In the three outer joints of a robot arm, one part joins the reducer to the next link and has to give strain gauges something to measure. It needs flat, reachable places for four gauges. Thirty a year.

Datum is the reducer's output face, in mm:
- Output: 54 across, bore 25. Six M3 threads on a 40 circle from 0°; two 4 mm diamond dowels on that circle at −30° and 150°.
- Next link: a bore of 80 whose floor lies 8 above the datum and is open inside 58. Six M3 threads on a 72 circle from 30°; two 4 mm dowels, a round one at 105° and a diamond one at 285°.
- A tube 15 across runs through the middle and turns with the output.

Torque reaches 50 N m either way. The stretched arm adds up to 36 N m of tilt. Screws only clamp; the dowels carry torque. It is sealed inside the joint.

Strain has to gather in a few places that the gauges can reach. So the disc is a hub and a rim joined by four spokes, turned from 7075-T6 with the windows milled through. This alloy stays elastic far beyond these loads.

The spokes are 7 mm wide and 7.5 mm thick, at a mean radius of 28 mm. At 50 N m each carries 50 / (4 × 0.028) = 446 N, a mean shear of 8.5 MPa. The tilt puts about 36 / 0.056 = 640 N on each of two opposite spokes, or 12 MPa. The joint stays stiff, and the small signal has to be amplified.

Outside the hub the underside is 0.5 mm higher, so the spokes never touch the reducer and all torque passes through them.

A 24.98 mm spigot centres the disc in the output. The rim has 0.1 mm of play in the link's bore, so there the dowels locate. All four dowel holes are reamed to 3.98 mm and keep their pins.

The part in CadQuery (millimetres):

```python
"""Small torque disc. z = 0 is the end of its spigot, 2 below the reducer's output face; +z points to the next link."""

import math
import cadquery as cq

CLEAR = 3.4
FIT, DISC_PLAY = 0.02, 0.1  # off a spigot that centres, and off a torque disc
PIN_TIGHT = 3.98
LEAD = 0.5
CENTRE_TUBE = 15
OUTPUT_Z = 2

count = 6
hub_pcd = 40  # bolt circle of the output face
shaft = 24  # hollow input shaft
disc, disc_t, disc_pcd = 80, 8, 72  # torque disc: outside, thickness, outer bolt circle, windows, spokes
window = (24.5, 31.5)
spoke = 7
disc_top = OUTPUT_Z + disc_t


def polar(radius, angle):
    return radius * math.cos(math.radians(angle)), radius * math.sin(math.radians(angle))


def circle(d, count, first=0):
    return [polar(d / 2, first + 360 * k / count) for k in range(count)]


hub_pins = circle(hub_pcd, 2, -180 / count)
rim_pins = circle(disc_pcd, 2, 90 + 90 / count)

spigot_r = (shaft + 1 - FIT) / 2
step_r = window[0] - 0.5
disc_r = (disc - DISC_PLAY) / 2
bore_r = (CENTRE_TUBE + 0.05) / 2

# Both ends get lead-in chamfers
profile = [
    (spigot_r - LEAD, 0),
    (spigot_r, LEAD),
    (spigot_r, OUTPUT_Z),
    (step_r, OUTPUT_Z),
    (step_r, OUTPUT_Z + 0.5),
    (disc_r, OUTPUT_Z + 0.5),
    (disc_r, disc_top - LEAD),
    (disc_r - LEAD, disc_top),
    (bore_r + LEAD, disc_top),
    (bore_r, disc_top - LEAD),
    (bore_r, LEAD),
    (bore_r + LEAD, 0),
]

part = (
    cq.Workplane("XZ")
    .polyline(profile)
    .close()
    .revolve(360, (0, 0, 0), (0, 1, 0))
    .faces(">Z")
    .workplane(origin=(0, 0, disc_top))
    .pushPoints(circle(hub_pcd, count) + circle(disc_pcd, count, 180 / count))
    .hole(CLEAR)
    .faces(">Z")
    .workplane(origin=(0, 0, disc_top))
    .pushPoints(hub_pins + rim_pins)
    .hole(PIN_TIGHT)
)

# Curved windows, and the angle from a spoke to their round ends
inner, outer = window
middle, wide = (inner + outer) / 2, outer - inner
start = math.degrees(math.asin((spoke + wide) / 2 / middle))
slot = (
    cq.Workplane("XY")
    .moveTo(*polar(inner, start))
    .threePointArc(polar(inner, 45), polar(inner, 90 - start))
    .tangentArcPoint(polar(outer, 90 - start), relative=False)
    .threePointArc(polar(outer, 45), polar(outer, start))
    .tangentArcPoint(polar(inner, start), relative=False)
    .close()
    .extrude(disc_top)
)
for k in range(4):
    part = part.cut(slot.rotate((0, 0, 0), (0, 0, 1), 90 * k))

result = part
```
